Beam between elbow and wrist of a palletizing robot, 500 a year. Datum: elbow axis, x toward the wrist, y left, z up; mm.
- Elbow reducer, from the right: face y −165, pilot Ø275, 65 deep, twenty-four M10 on Ø300.
- Elbow motor, from the left: face y 12, pilot Ø180, four M12 on Ø215; its shaft drives the reducer in oil.
- Wrist reducer at x 1220, from the left: face y −46, pilot Ø192, 46 deep, sixteen M8 on Ø212; in oil.
- Two M8 buffers at radius 198, at 131° and 352°, y −140 and −177.
- M10 clamp studs: right side, x 560 and 960; top, x 270.
- Zeroing: Ø8 block at radius 184, 5°, y −195; M10 cartridge 140 from the wrist axis, −80°, y −62.
- Load: 180 kg at x 1500 and a 75 kg wrist; elbow peak 11 kN m. Every kilogram loads the elbow.

Weight counts here, so I choose A356, about 2.7 kg/l against iron's 7.1, and cast it in sand round a core. The result is a closed box with 10 mm walls, which is stiff in bending and in the twist from the offset joints.

The 180 kg load bends the beam with 2.65 kN m at the elbow, but only 1.0 kN m at x 930. The depth follows: about 330 mm at the elbow and 195 mm at the neck.

Each reducer has its own oil chamber, walled off from the hollow beam. Elbow reducer and motor sit on opposite sides of one chamber, so their seats must share an axis; I machine both after casting, from 4 mm of stock. Fillers are tapped above the axes, drains below.

The core is carried through two openings, 70 and 56 mm across. Lugs for the buffers, a lifting eye and clamp bosses are cast on, which saves brackets.

CAD program (build123d, mm):

```python
"""Forearm."""

import functools
import math
from typing import NamedTuple
from build123d import *

ARM_LENGTH = 1220
DRAFT = 0.035  # 2 degrees
STOCK = 4  # on the faces and in the bores of castings that are machined
PITCH = {3: 0.5, 4: 0.7, 5: 0.8, 6: 1, 8: 1.25, 10: 1.5, 12: 1.75, 16: 2, 24: 3}


class Reducer(NamedTuple):
    """A cycloidal reducer. Heights count from the carrier's face."""
    carrier: float
    body: float
    flange: float
    start: float  # the case begins
    seat: float  # the case's screws bear
    shoulder: float  # the case lies on its housing
    length: float
    bore: float
    crank: float  # radius on which the three eccentric shafts stand
    sun: float  # radius of the input gear
    case_circle: float
    case_count: int
    case_screw: tuple
    hub_circle: float
    hub_angles: tuple
    hub_screw: tuple
    ratio: float
    kg: float


class Motor(NamedTuple):
    """A brake servomotor with a resolver. Heights count from the flange's face."""
    square: float
    flange: float
    pilot: float
    circle: float
    screw: tuple
    body: float
    length: float
    cap: float
    overall: float
    shaft: float
    shaft_length: float
    collar: float  # length of the shaft's shoulder
    key: tuple  # width, height over the shaft, length
    end_screw: int
    seal: tuple  # DIN 3760, on the shaft's shoulder: outside, width
    kg: float


EVERY_30 = tuple(range(15, 360, 30))
BETWEEN_MOTOR_SCREWS = tuple(quarter + turn for quarter in range(0, 360, 90) for turn in (-20, 0, 20))
R3 = Reducer(232, 275, 326, 8, 22, 47, 112, 0, 66, 12, 300, 24, (10, 45), 186, EVERY_30, (16, 55), 219, 44)
R5 = Reducer(160, 192, 232, 8, 20, 42, 88, 40, 46, 9, 212, 16, (8, 40), 132, BETWEEN_MOTOR_SCREWS, (10, 45), 141, 16)
LARGE_RING = (80, 3)
SQUEEZED = 0.8
MAIN_MOTOR = Motor(190, 16, 180, 215, (12, 40), 174, 205, 146, 245, 28, 75, 15, (8, 3, 50), 8, (47, 7), 27)
MOTOR_PILOT_LENGTH, MOTOR_SEAT = 3.5, 4
OIL_PLUG, SMALL_PLUG = (16, 1.5, 10, 8), (10, 1, 8, 5)  # DIN 906: thread, pitch, length, key
A3_GAUGE = (184, 75)
A5_GAUGE = (140, -80)
A3_ZEROED = -70
GAUGE_SPAN = 56
GAUGE_THREAD = 16
NOTCH_SHANK = (8, 9)
SPOT_FACE, SPOT_DEPTH = 22, 3  # cartridges and notches stand on faces milled with their joint's seats
A3_CARRIER_Y = -212
ARM_ROWS = [(-170, 26, -85, -40, -14), (-160, 60, -98, -40, -2), (-128, 114, -106, -40, 4), (-70, 157, -114, -42, 6), (0, 172, -125, -46, 6), (110, 168, -140, -52, 6), (230, 153, -146, -58, 6), (420, 132, -142, -62, 5),
            (700, 112, -136, -68, -2), (930, 104, -142, -80, -20), (1080, 110, -156, -92, -46), (1160, 118, -162, -94, -53), (1220, 121, -162, -92, -54), (1275, 108, -156, -90, -54), (1315, 74, -146, -88, -54),
            (1334, 38, -134, -86, -56), (1339, 16, -122, -86, -60)]
ARM_WALL, ARM_ROOM = 10, (70, 1135)
A3_FACE_Y, A3_MOTOR_Y = A3_CARRIER_Y + R3.shoulder, 12
A3_CHAMBER = [(0, 200), (R3.body / 2 - STOCK, 200), (R3.body / 2 - STOCK, 13, 12), (0, 11)]
A3_WALL, A5_WALL = [(0, 200), (168, 200), (168, 128, 6), (146, 112, 10), (146, -20), (0, -20)], [(0, 20), (120, 20), (120, 84, 6), (106, 96, 6), (106, 170), (0, 170)]
LIFTING_LUG = [(-55, 140), (-72, 222, 12), (-118, 222, 12), (-180, 138, 15), (-160, 20)]
A3_STOP_RADIUS, A3_STOPS, A3_LUG_Y = 198, ((131, -140), (352, -177)), -198  # the buffers' seats: angle, y
A3_OIL, A5_FILLER, A5_DRAIN = (160, -62), (-159, 35), (-113, -99)  # radius and y of A3's two ports; y, z; z, y
A5_CARRIER_Y = -4
A5_FACE_Y = A5_CARRIER_Y - R5.shoulder
A5_CHAMBER = [(0, 20), (R5.body / 2 - STOCK, 20), (R5.body / 2 - STOCK, 104, 8), (55, 138, 20), (0, 144)]
ARM_PORTS = [(245, 70, -60, 60), (1065, 56, -200, -95)]  # they carry the core: x, diameter, from y, to y
ARM_BOSSES, NECK_PAD = [(560, -146), (960, -150)], (-109, 1140, -120)  # the pad under the neck: z, x, y
ELBOW_CLIP = (270, -58, 154)
SWING_ROWS = [(-114, -9, 40, -22, 18), (-104, -9, 56, -58, 46), (-70, -9, 68, -112, 88), (0, -9, 76, -158, 113), (60, -9, 88, -176, 96), (105, -9, 106, -182, 48), (140, -22, 126, -183, -30), (190, -70, 158, -183, -84),
              (260, -95, 190, -183, -103), (330, -88, 200, -183, -104), (378, -50, 182, -183, -105), (398, -12, 146, -183, -108)]
SUBTRACT = Mode.SUBTRACT
FRONT = Plane.YZ  # y and z across, along +x
SIDE = Plane.XZ  # x and z across, along -y


def polar(radius, angle, centre=(0, 0)):
    return centre[0] + radius * math.cos(math.radians(angle)), centre[1] + radius * math.sin(math.radians(angle))


def circle_of(d, count, start=0):
    return [polar(d / 2, start + 360 * k / count) for k in range(count)]


def up(z, x=0, y=0):
    return Plane((x, y, z), (1, 0, 0), (0, 0, 1))


def down(z, x=0, y=0):
    return Plane((x, y, z), (1, 0, 0), (0, 0, -1))


def left(y, x=0, z=0):
    return Plane((x, y, z), (1, 0, 0), (0, 1, 0))


def right(y, x=0, z=0):
    return Plane((x, y, z), (1, 0, 0), (0, -1, 0))


def tangent(angle, radius, y, way, centre=(0, 0)):
    """A plane through a joint's axis that looks round it, one way or the other."""
    (x, z), (dx, dz) = polar(radius, angle, centre), polar(way, angle + 90)
    return Plane((x, y, z), (0, 1, 0), (dx, 0, dz))


def sector(inner, outer, first, last, centre=(0, 0), radius=8):
    return [polar(inner, first, centre), (*polar(outer, first, centre), radius), (*polar(outer, last, centre), radius), polar(inner, last, centre)]


def outline(corners):
    """A flat face through corners (u, v) or (u, v, radius)."""
    ends, edges = [], []
    for before, here, after in zip(corners[-1:] + corners[:-1], corners, corners[1:] + corners[:1]):
        p = Vector(*here[:2])
        a, b = ((Vector(*q[:2]) - p).normalized() for q in (before, after))
        radius = here[2] if len(here) > 2 else 0
        half = math.acos(max(-1, min(1, a.dot(b)))) / 2
        ends.append((p + a * (radius / math.tan(half)), p + b * (radius / math.tan(half))))
        if radius:
            edges.append(Edge.make_three_point_arc(ends[-1][0], p + (a + b).normalized() * (radius / math.sin(half) - radius), ends[-1][1]))
    edges += [Edge.make_line(p[1], q[0]) for p, q in zip(ends, ends[1:] + ends[:1]) if (p[1] - q[0]).length > 1e-6]
    return Face(Wire(edges))


def slab(corners, start, end, plane=Plane.XY):
    return Solid.extrude(plane.offset(start) * outline(corners), plane.z_dir * (end - start))


def turned(profile, plane=Plane.XY):
    """A solid of revolution about the plane's normal, from corners (radius, height) or (radius, height, edge radius)."""
    return Solid.revolve(Plane(plane.origin, plane.x_dir, -plane.y_dir) * outline(profile), 360, Axis(plane.origin, plane.z_dir))


def rod(d, start, end, plane=Plane.XY, at=(0, 0)):
    return Solid.make_cylinder(d / 2, abs(end - start), Plane(plane.from_local_coords((*at, min(start, end))), plane.x_dir, plane.z_dir))


def both_sides(half):
    """Corners on the side of positive v, and their mirror image."""
    return half + [(c[0], -c[1], *c[2:]) for c in half[::-1] if c[1]]


def even(rows, count):
    """Rows at even steps, on curves that pass through the given ones and never overshoot them."""
    steps = [math.hypot(b[0] - a[0], max(abs(v - u) for u, v in zip(a[1:], b[1:]))) for a, b in zip(rows, rows[1:])]
    rates = [[(v - u) / h for u, v in zip(a, b)] for a, b, h in zip(rows, rows[1:], steps)]
    slopes = [rates[0], *([2 * p * q / (p + q) if p * q > 0 else 0 for p, q in zip(a, b)] for a, b in zip(rates, rates[1:])), rates[-1]]
    out = []
    for i in range(count):
        s, k = i * sum(steps) / (count - 1), 0
        while k < len(steps) - 1 and s > steps[k]:
            s, k = s - steps[k], k + 1
        t, h = s / steps[k], steps[k]
        out.append([(1 + 2 * t) * (1 - t) ** 2 * a + t * (1 - t) ** 2 * h * p + t * t * (3 - 2 * t) * b + t * t * (t - 1) * h * q for a, b, p, q in zip(rows[k], rows[k + 1], slopes[k], slopes[k + 1])])
    return out


def blended(corners):
    """A closed wire through corners (u, v, blend): each corner is rounded off over that length of its sides."""
    points = [Vector(u, v) for u, v, _ in corners]
    count, edges = len(corners), []

    def foot(k, other):
        side, mine = points[other] - points[k], corners[k][2]
        wanted = mine + corners[other][2]
        return points[k] + side.normalized() * (mine / (1 + (wanted / (0.9 * side.length)) ** 4) ** 0.25)

    for k in range(count):
        ahead = (k + 1) % count
        if corners[k][2]:
            edges.append(Edge.make_bezier(foot(k, k - 1), points[k], foot(k, ahead)))
        edges.append(Edge.make_line(foot(k, ahead), foot(ahead, k)))
    return Wire(edges)


def sculpted(rows, section, plane, count=30):
    """A smooth solid along the plane's normal. Each row is a station and the sizes from which section() draws the corners there."""
    return Solid.make_loft([plane.offset(row[0]) * blended(section(*row[1:])) for row in even(rows, count)])


class Holes(NamedTuple):
    """Like holes from a plane that looks out of the work. depth is that of the thread or of the full diameter."""
    plane: Plane
    at: list
    d: float
    depth: float
    kind: str = "drill"  # or "tap", "ream"
    sink: tuple = (0, 0)  # counterbore: diameter, depth
    above: float = 0  # rough metal over the plane
    pitch: float = 0  # if not coarse
    spare: float = 2  # drilled beyond the reamer

    @property
    def lead(self):
        return self.pitch or PITCH[self.d]

    @property
    def drill(self):
        return {"tap": lambda: round((self.d - self.lead) * 20) / 20, "ream": lambda: round(self.d, 1) - 0.25, "drill": lambda: self.d}[self.kind]()

    @property
    def drill_depth(self):
        return self.depth + {"tap": lambda: 3 * self.lead, "ream": lambda: self.spare, "drill": lambda: 0}[self.kind]()


class Seat(NamedTuple):
    """A round seat sunk into a plane that looks out of the work; with no depth, a face."""
    plane: Plane
    d: float
    depth: float
    cored: float = 0  # the hole that is there before
    above: float = 0  # rough metal over the plane
    lead_in: float = 0


def drilled(*groups):
    cutters = []
    for h in groups:
        wide, deep = h.sink if h.sink[0] else (h.d, 0)
        steps = [(wide / 2, h.above + 0.5), *([(wide / 2, -deep), (h.d / 2, -deep)] if deep else []), (h.d / 2, -h.depth)]
        steps = dict.fromkeys([*steps, (h.drill / 2, -h.depth), (h.drill / 2, -h.drill_depth)])
        cutter = turned([(0, h.above + 0.5), *steps, (0, -h.drill_depth - 0.3 * h.drill)])
        cutters += [cutter.moved(h.plane.location * Pos(*at)) for at in h.at]
    return cutters


def bored(*seats):
    cutters = []
    for s in seats:
        r = s.d / 2
        mouth = [(r + s.lead_in, s.above + 0.5), (r + s.lead_in, 0), (r, -s.lead_in)] if s.lead_in else [(r, s.above + 0.5)]
        cutters.append(turned([(0, s.above + 0.5), *mouth, (r, -s.depth), (0, -s.depth)], s.plane))
    return cutters


def ring_step(seat, ring, hole, gap=0):
    """The step in a seat's floor, round its oil hole, where an O-ring seals against the face that stands gap above the floor."""
    return Seat(seat.plane.offset(-seat.depth), ring[0] + 2 * ring[1] + 0.4, SQUEEZED * ring[1] - gap, hole)


def motor_seats(name, plane, m, ring, hole):
    seat = Seat(plane, m.pilot, MOTOR_SEAT, hole, lead_in=1)
    return {name: seat, f"{name} ring": ring_step(seat, ring, hole, MOTOR_SEAT - MOTOR_PILOT_LENGTH)}


def oil_port(name, plane, plug, way, length, above=0):
    """The thread for a plug, and the way on from it into the chamber."""
    d, pitch, deep, _ = plug
    return {name: Holes(plane, CENTRE, d, deep + 4, "tap", pitch=pitch, above=above), f"{name} way": Holes(plane, CENTRE, way, length)}


def gauge_tap(plane, gauge, thickness):
    return Holes(plane, [polar(*gauge)], 10, thickness + 3, "tap")


def notch_hole(plane, gauge, turn=0):
    return Holes(plane, [polar(gauge[0], gauge[1] + turn)], NOTCH_SHANK[0], NOTCH_SHANK[1] + 1, "ream", spare=0)


def spot_face(plane, gauge, turn=0):
    """Its floor lies in the plane."""
    return Seat(Plane(plane.from_local_coords((*polar(gauge[0], gauge[1] + turn), SPOT_DEPTH)), plane.x_dir, plane.z_dir), SPOT_FACE, SPOT_DEPTH)


def case_holes(r):
    return circle_of(r.case_circle, r.case_count, 180 / r.case_count)


def case_taps(r, plane):
    d, length = r.case_screw
    return Holes(plane, case_holes(r), d, length - (r.shoulder - r.seat) + 3, "tap")


def motor_taps(m, plane):
    d, length = m.screw
    return Holes(plane, circle_of(m.circle, 4, 45), d, length - m.flange + 3, "tap")


CENTRE = [(0, 0)]
A3_NOTCH_Y = A3_LUG_Y + SPOT_DEPTH
A3_BUFFERS = [tangent(angle, A3_STOP_RADIUS, y, way) for (angle, y), way in zip(A3_STOPS, (1, -1))]
A5_NOTCH_Y = SWING_ROWS[0][1] + SPOT_DEPTH
ARM_SEATS = {
    "gauge": spot_face(right(A5_NOTCH_Y - GAUGE_SPAN, ARM_LENGTH), A5_GAUGE),
    "notch": spot_face(right(A3_NOTCH_Y), A3_GAUGE, A3_ZEROED),
    "A3 face": Seat(right(A3_FACE_Y), R3.flange + 8, 0, R3.body - 2 * STOCK, STOCK),
    "A3 case": Seat(right(A3_FACE_Y), R3.body, R3.length - R3.shoulder + 2, R3.body - 2 * STOCK, lead_in=1),
    "motor face": Seat(left(A3_MOTOR_Y), 256, 0, 70, STOCK),
    **motor_seats("motor", left(A3_MOTOR_Y), MAIN_MOTOR, LARGE_RING, 70),
    "A5 face": Seat(left(A5_FACE_Y, ARM_LENGTH), R5.flange + 8, 0, R5.body - 2 * STOCK, STOCK),
    "A5 case": Seat(left(A5_FACE_Y, ARM_LENGTH), R5.body, R5.length - R5.shoulder + 2, R5.body - 2 * STOCK, lead_in=1)}
ARM_HOLES = {
    "A3 case": case_taps(R3, right(A3_FACE_Y)),
    "motor": motor_taps(MAIN_MOTOR, left(A3_MOTOR_Y)),
    "A5 case": case_taps(R5, left(A5_FACE_Y, ARM_LENGTH)),
    "rear buffer": Holes(A3_BUFFERS[0], CENTRE, 8, 15, "tap"),
    "front buffer": Holes(A3_BUFFERS[1], CENTRE, 8, 15, "tap"),
    "lug": Holes(right(-39, -98, 196), CENTRE, 20, 38),
    **oil_port("A3 filler", up(A3_OIL[0], 0, A3_OIL[1]), OIL_PLUG, 10, 40, 9),
    **oil_port("A3 drain", down(-A3_OIL[0], 0, A3_OIL[1]), OIL_PLUG, 10, 40, 9),
    "A5 filler": Holes(right(A5_FILLER[0], ARM_LENGTH, A5_FILLER[1]), CENTRE, OIL_PLUG[0], 24, "tap", pitch=OIL_PLUG[1], above=3),
    **oil_port("A5 drain", down(A5_DRAIN[0], ARM_LENGTH, A5_DRAIN[1]), SMALL_PLUG, 6, 28, 6),
    "gauge": gauge_tap(right(A5_NOTCH_Y - GAUGE_SPAN, ARM_LENGTH), A5_GAUGE, GAUGE_THREAD),
    "notch": notch_hole(right(A3_NOTCH_Y), A3_GAUGE, A3_ZEROED),
    "elbow clip": Holes(up(ELBOW_CLIP[2], *ELBOW_CLIP[:2]), CENTRE, 10, 22, "tap"),
    **{f"clip {k}": Holes(right(y, x), CENTRE, 10, 22, "tap") for k, (x, y) in enumerate(ARM_BOSSES)}}


def arm_section(half, right_side, widest, left_side):
    top = [(right_side + 0.07 * half, 0.7 * half, 16), (widest, half, 40), (left_side - 0.8 * half * DRAFT, 0.8 * half, 24)]
    return both_sides([(right_side, 0, 0), *top, (left_side, 0, 0)])


@functools.cache
def arm_skin():
    with BuildPart() as skin:
        add(sculpted(ARM_ROWS, arm_section, FRONT, 40))
        add(rod(R3.flange + 2, -112, STOCK, right(A3_FACE_Y)))
        add(rod(248, -20, STOCK, left(A3_MOTOR_Y)))
        add(rod(R5.flange, -36, STOCK, left(A5_FACE_Y, ARM_LENGTH)))
        add(slab(LIFTING_LUG, 3, 39, SIDE))
        add([slab(sector(150, 219, A3_STOPS[0][0], A3_STOPS[0][0] - 10), 30, 160, SIDE), slab(sector(172, 219, A3_STOPS[1][0], A3_STOPS[1][0] + 24), 125, -A3_LUG_Y, SIDE)])  # lugs for the buffers
        add(slab(sector(108, 154, A5_GAUGE[1] - 6, A5_GAUGE[1] + 6, radius=10), SPOT_DEPTH - GAUGE_THREAD, SPOT_DEPTH, ARM_HOLES["gauge"].plane))
        add([turned([(0, -14), (20, -14), (16, 0, 2), (0, 0)], plane) for plane in (*(right(y, x) for x, y in ARM_BOSSES), up(ELBOW_CLIP[2], *ELBOW_CLIP[:2]))])
        add(turned([(0, -28), (19, -28), (17, 0, 2), (0, 0)], down(*NECK_PAD)))
    return skin.part


@functools.cache
def arm_rooms():
    """The hollow of the beam and the two oil chambers."""
    inside = [(x, half - ARM_WALL, right_side + ARM_WALL, widest, left_side - ARM_WALL) for x, half, right_side, widest, left_side in ARM_ROWS[5:11]]
    with BuildPart() as hollow:
        add(sculpted([(ARM_ROOM[0], 158, -124, -50, -5), *inside, (ARM_ROOM[1], 102, -148, -93, -62)], arm_section, FRONT, 18))
        add([turned(A3_WALL, SIDE), turned(A5_WALL, right(0, ARM_LENGTH))], mode=SUBTRACT)
        add([rod(d, y0, y1, left(0, x)) for x, d, y0, y1 in ARM_PORTS])
    with BuildPart() as chamber:
        add([turned(A3_CHAMBER, SIDE), rod(70, -50, 40, SIDE)])
        add([turned([(0, 0), (17, 0), (15, 28, 6), (0, 28)], right(0, *at)) for at in ARM_HOLES["motor"].at], mode=SUBTRACT)  # bosses for the motor's screws
    return [hollow.part, chamber.part, turned(A5_CHAMBER, right(0, ARM_LENGTH))]


@functools.cache
def arm_casting():
    with BuildPart() as casting:
        add(arm_skin())
        for room in arm_rooms():
            add(room, mode=SUBTRACT)
    return casting.part


with BuildPart() as arm:
    add(arm_casting())
    add(bored(*ARM_SEATS.values()), mode=SUBTRACT)
    add(drilled(*ARM_HOLES.values()), mode=SUBTRACT)

result = arm.part
```
